- Holds the motor, thrust bearings and guide of a small electric slide; 1,500 a year, for dusty indoor machines.
- Datum: front face and spindle axis; depths run rearward.
- Front lid: 24.99 pilot, 1 deep; M25 x 0.75 thread, 3 to 9 deep.
- Bearing pair: 24 outside, 21 to 31 deep, end faces 21.6 to 23.4 across, 400 N either way.
- Stator: 24.96, 42 to 57 deep; 23.8 windings 3 beyond each end.
- Rear shield at 64: 24.98 spigot, 2.5 long; four M2.5 on 22 x 21 high; 2 mm dowel 12.6 toward the cable side, 7.4 below axis.
- Guide seat: 29.5 wide, 1.5 to 44 deep, underside 13.5 above axis, 13 N m. Four M2.5 on 25 x 26 along and two 2.5 dowels 25 apart, centred 21 deep. Four domed M3 screw heads, on 15 x 16, hang 0.65 below it, and are 4.6 across at its underside.
- Machine face: 16 below axis; four M4 on 24 x 30 along, first pair 14.5 deep; 3 mm dowels midway, 24 apart.
- Table passes 17.5 above axis.

Every bore lies on one axis and the outside can be constant, so I use a hollow 6063 extrusion, 35 x 32.5 mm. It is bored from both ends, then faced and drilled on base and top. Boring from two ends puts the care into the second holding: the stator must run true to the bearings.

From the front the bore steps down: M25 thread, 24.25 mm clearance, 24 mm bearing seat, 21 mm shoulder. The bearings therefore slide past the thread without touching it. The shoulder meets the ring's end face on π/4 x (23.4² - 21.6²) = 64 mm², so 400 N gives 6.3 MPa. From behind, a 25 mm bore ends on a step for the stator, with 24.2 mm of room for the windings.

The top is 1 mm below the table. The seat's pocket is 3 mm deep and leaves about 1 mm over the 25 mm bores; the rear pair of M4 holes in the base leaves about 0.8 mm. Four shallow hollows in its floor clear the screw heads.

The model, in CadQuery:

```python
"""Motor housing."""

import math
import cadquery as cq


def four(x, y, about=(0, 0)):
    """The corners of an x by y pattern."""
    return [(about[0] + i * x / 2, about[1] + j * y / 2) for i, j in ((1, 1), (-1, 1), (-1, -1), (1, -1))]


def pair(x, y):
    """Two places, x apart, at height y."""
    return [(-x / 2, y), (x / 2, y)]


def mirrored(places):
    """The same places, seen from behind."""
    return [(-x, y) for x, y in places]


def symmetric(half):
    """A whole outline from its right half, which runs upward."""
    return half + [(-x, y) for x, y in reversed(half)]


def steps(*rows, start=0):
    """A turned contour (radius, z) from rows (diameter, length, chamfer in front, chamfer behind). A bore's chamfers are negative."""
    points, z = [], start
    for d, length, front, rear in ((*row, 0, 0)[:4] for row in rows):
        points += [(d / 2 - front, z)] * bool(front) + [(d / 2, z - abs(front))]
        z -= length
        points += [(d / 2, z + abs(rear))] + [(d / 2 - rear, z)] * bool(rear)
    return points


SLIP = 0.02
EDGE = 0.3
LEAD_IN = 0.5
PITCH = {2: 0.4, 2.5: 0.45, 3: 0.5, 4: 0.7, 5: 0.8}
FINE = {14: 0.5, 15: 0.5, 25: 0.75}
POINT, PILOT_OVER = 0.3, 0.6  # a drill's cone over its diameter; its depth past a reamer
BODY_W, BODY_H, BODY_CHAMFER, AXIS = 35, 32.5, 1.5, 16
BAND_W, BAND_DEPTH = 13, 0.5
BODY_X = -15
HOUSING_L = 64
SEAM_X = BODY_X - HOUSING_L
BODY_TOP = BODY_H - AXIS


def body_section():
    """The extruded outline."""
    w, c, b = BODY_W / 2, BODY_CHAMFER, BAND_W / 2
    return symmetric([(w - c, -AXIS), (w, c - AXIS), (w, -b), (w - BAND_DEPTH, BAND_DEPTH - b),
                      (w - BAND_DEPTH, b - BAND_DEPTH), (w, b), (w, BODY_TOP - c), (w - c, BODY_TOP)])


DOWEL, DOWEL_DEPTH, SLOT_L = 3, 3.2, 4
BASE_ROWS, BASE_PITCH, BASE_FIRST, BASE_THREAD = 24, 30, 14.5, 6.5
BASE_HOLES = four(BASE_ROWS, BASE_PITCH, (0, -BASE_FIRST - BASE_PITCH / 2))
BASE_DOWELS = pair(BASE_ROWS, -BASE_FIRST - BASE_PITCH / 2)

BLOCK_X = -36
BLOCK_HOLES = four(16, 15)
SEAT_W = 29.5
SEAT_SUNK = 3
SEAT_R = 3.5
SEAT_FRONT = 19.5
SEAT_REAR = -23
SEAT_PLAY = 0.2
HEAD_ROOM_D = 5.5
HEAD_ROOM_DEPTH = 0.9
SEAT_ROWS = 25
SEAT_THREAD = 5.8
SEAT_PIN = 2.5
SEAT_PIN_IN = 3.2
SEAT_SCREWS, SEAT_PINS = four(26, SEAT_ROWS), [(0, s * SEAT_ROWS / 2) for s in (-1, 1)]
POCKET_W, POCKET_L = SEAT_W + SEAT_PLAY, SEAT_FRONT - SEAT_REAR + SEAT_R + SEAT_PLAY
POCKET_CENTRE = (0, BLOCK_X - BODY_X + (SEAT_FRONT + SEAT_REAR - SEAT_R) / 2)
POCKET_SCREWS, POCKET_PINS, POCKET_HEADS = ([(y, BLOCK_X - BODY_X + x) for x, y in places] for places in (SEAT_SCREWS, SEAT_PINS, BLOCK_HOLES))
NOSE_D, NOSE_L = 25, 2
CAP_X = BODY_X + NOSE_L
CAP_L = 23
THRUST_D = 24
THRUST_W = 5
SHOULDER_D = 21
THRUST_X = CAP_X - CAP_L
STATOR_D = 25
STACK_X = -57
PILOT_L, HOUSING_THREAD, WINDING_ROOM_D, WINDING_ROOM_L = 2, 11, 24.2, 4
THRUST_DEPTH, STATOR_DEPTH = BODY_X - THRUST_X + 2 * THRUST_W, STACK_X - SEAM_X
CORE_D, THRUST_SEAT_L = NOSE_D - FINE[NOSE_D], 2 * THRUST_W + 1  # the bearings clear the thread's core, and a chamfer leads them into their seat
CORE_DEPTH, CORE_STEP = THRUST_DEPTH - THRUST_SEAT_L, (CORE_D - THRUST_D) / 2
HOUSING_BORE = steps((NOSE_D + SLIP, PILOT_L, -EDGE), (NOSE_D, HOUSING_THREAD - PILOT_L), (CORE_D, CORE_DEPTH - HOUSING_THREAD), (THRUST_D, THRUST_SEAT_L, -CORE_STEP),
                     (SHOULDER_D, HOUSING_L - THRUST_DEPTH - STATOR_DEPTH - WINDING_ROOM_L), (WINDING_ROOM_D, WINDING_ROOM_L),
                     (STATOR_D, STATOR_DEPTH, 0, -LEAD_IN))
SHIELD_THREAD = 7
SHIELD_SCREWS = four(22, 21)
SHIELD_PINS = [(-12.6, -7.4)]
SHIELD_PIN = 2
SHIELD_PIN_IN = 3.5

FRONT_FACE = cq.Plane.XY()
REAR_FACE = cq.Plane((0, 0, -HOUSING_L), (-1, 0, 0), (0, 0, -1))
BASE_FACE = cq.Plane((0, -AXIS, 0), (1, 0, 0), (0, -1, 0))
TOP_FACE = cq.Plane((0, BODY_TOP, 0), (-1, 0, 0), (0, 1, 0))
FLOOR = cq.Plane((0, BODY_TOP - SEAT_SUNK, 0), (-1, 0, 0), (0, 1, 0))


def bore(face, places, contour):
    """Round holes of one contour, to be cut into a face."""
    points = contour + [(0, contour[-1][1]), (0, contour[0][1])]
    points = [p for p, q in zip(points, points[1:] + points[:1]) if math.dist(p, q) > 1e-6]
    hole = cq.Workplane("XZ").polyline(points).close().revolve(360, (0, 0, 0), (0, 1, 0)).val()
    return cq.Workplane(face).pushPoints(places).eachpoint(lambda loc: hole.moved(loc), True)


def core_depth(size, thread):
    return thread + 1.6 * PITCH[size]


def pilot(d):
    """The drill for a reamer."""
    return round(d - 0.2, 1)


def tapped(face, places, size, thread):
    core, depth = size - PITCH[size], core_depth(size, thread)
    return bore(face, places, steps((size, thread), (core, depth - thread)) + [(0, -depth - POINT * core)])


def reamed(face, places, d, depth):
    """A blind dowel hole over its flat-bottomed pilot."""
    return bore(face, places, steps((d, depth, -EDGE), (pilot(d), PILOT_OVER)))


CENTRE = [(0, 0)]

seat_pocket = (
    cq.Workplane(TOP_FACE)
    .center(*POCKET_CENTRE)
    .rect(POCKET_W, POCKET_L)
    .extrude(-SEAT_SUNK)
    .edges("|Y")
    .fillet(SEAT_R)
)

# The user's dowel hole, and the slot that points at it.
dowel_hole = reamed(BASE_FACE, BASE_DOWELS[:1], DOWEL + SLIP, DOWEL_DEPTH)
dowel_slot = cq.Workplane(BASE_FACE).pushPoints(BASE_DOWELS[1:]).slot2D(SLOT_L, DOWEL + SLIP).extrude(-DOWEL_DEPTH)

housing = (
    cq.Workplane("XY")
    .polyline(body_section())
    .close()
    .extrude(-HOUSING_L)
    .cut(bore(FRONT_FACE, CENTRE, HOUSING_BORE))
    .cut(tapped(REAR_FACE, SHIELD_SCREWS, 2.5, SHIELD_THREAD))
    .cut(reamed(REAR_FACE, mirrored(SHIELD_PINS), SHIELD_PIN, SHIELD_PIN_IN))  # H7, for a pin of m6
    .cut(seat_pocket)
    .cut(tapped(FLOOR, POCKET_SCREWS, 2.5, SEAT_THREAD))
    .cut(reamed(FLOOR, POCKET_PINS, SEAT_PIN - SLIP, SEAT_PIN_IN))
    .cut(bore(FLOOR, POCKET_HEADS, steps((HEAD_ROOM_D, HEAD_ROOM_DEPTH))))
    .cut(tapped(BASE_FACE, BASE_HOLES, 4, BASE_THREAD))
    .cut(dowel_hole)
    .cut(dowel_slot)
)

result = housing
```
